Mains and load cables drop from an overhead ladder into a power system's distribution box. This part closes the front cable opening, and the installer adapts it to each site's cables.

Requirements, in mm from the middle of the box's front lower edge (y rearward, z up):

- Roof top face z 308.5, with an opening x ±166, y 29 to 155.
- M3 threads in the roof at x 0/±87.5/±175, y 20 and 164, and at x ±175, y 92.
- Nothing may stand above z 311 or forward of y 0.
- Three phases and neutral, up to 221 A each, pass through it; the ladder carries their weight.
- No 12 mm finger may enter beside it.
- Dry room up to 40 °C.
- 300 a year.

Nobody knows the site's cables in advance, so the cover leaves the factory blank and the installer cuts it for the glands that are needed. That favours a flat sheet that is easy to drill: 1.5 mm galvanised steel.

It measures 368 x 162 mm, 9 mm beyond the screw lines and 18 mm beyond the opening all round. Twelve screws hold it flat against the roof, so no finger-sized gap remains.

The top face is at z 310, which leaves 1 mm. A pan head would stand too high; countersunk heads stand 0.35 mm proud. The plate is punched, countersunk and deburred, since it is handled on site.

Steel brings one rule for the installer: all phases and the neutral must pass through one common hole. Separate holes would let the alternating current heat the plate between them.

The model, in FreeCAD:

```python
"""Front top cover."""

import FreeCAD as App
import Part
from FreeCAD import Vector

U, UNITS, ROWS = 44.45, 17, 10
HEIGHT = UNITS * U - 0.8
SHEET = 1.5
CLEAR = {3: 3.4, 4: 4.5, 6: 6.6, 8: 9, 10: 11}
SUNK, RIM = {3: 5.6, 4: 7.4}, {3: 0.35, 4: 0.5}  # heads of DIN 965 screws, whose rim stands above the countersink
BOX_Z = ROWS * U


def grid(us, vs):
    return [(u, v) for u in us for v in vs]


BOX_H = HEIGHT - BOX_Z - 2 * SHEET - RIM[3]
FRONT_HATCH = (175, (20, 164), 5)
HATCH_EDGE = 9


def hatch_holes(half, rows, count):
    return grid([half * (2 * i / (count - 1) - 1) for i in range(count)], rows) + grid((-half, half), [sum(rows) / 2])


def make_top_cover(half, rows, count):  # a blank gland plate for the mains and load cables
    bottom = BOX_H + SHEET
    top = bottom + SHEET
    plate = Part.makeBox(
        2 * (half + HATCH_EDGE),
        rows[1] - rows[0] + 2 * HATCH_EDGE,
        SHEET,
        Vector(-half - HATCH_EDGE, rows[0] - HATCH_EDGE, bottom),
    )
    points = hatch_holes(half, rows, count)
    sink = SUNK[3] / 2  # a 90 degree countersink is as deep as its radius
    holes = [Part.makeCylinder(CLEAR[3] / 2, SHEET + 2, Vector(x, y, bottom - 1)) for x, y in points]
    sinks = [Part.makeCone(0, sink, sink, Vector(x, y, top - sink)) for x, y in points]
    return plate.cut(holes).cut(sinks)


result = make_top_cover(*FRONT_HATCH)
Part.show(result)
```
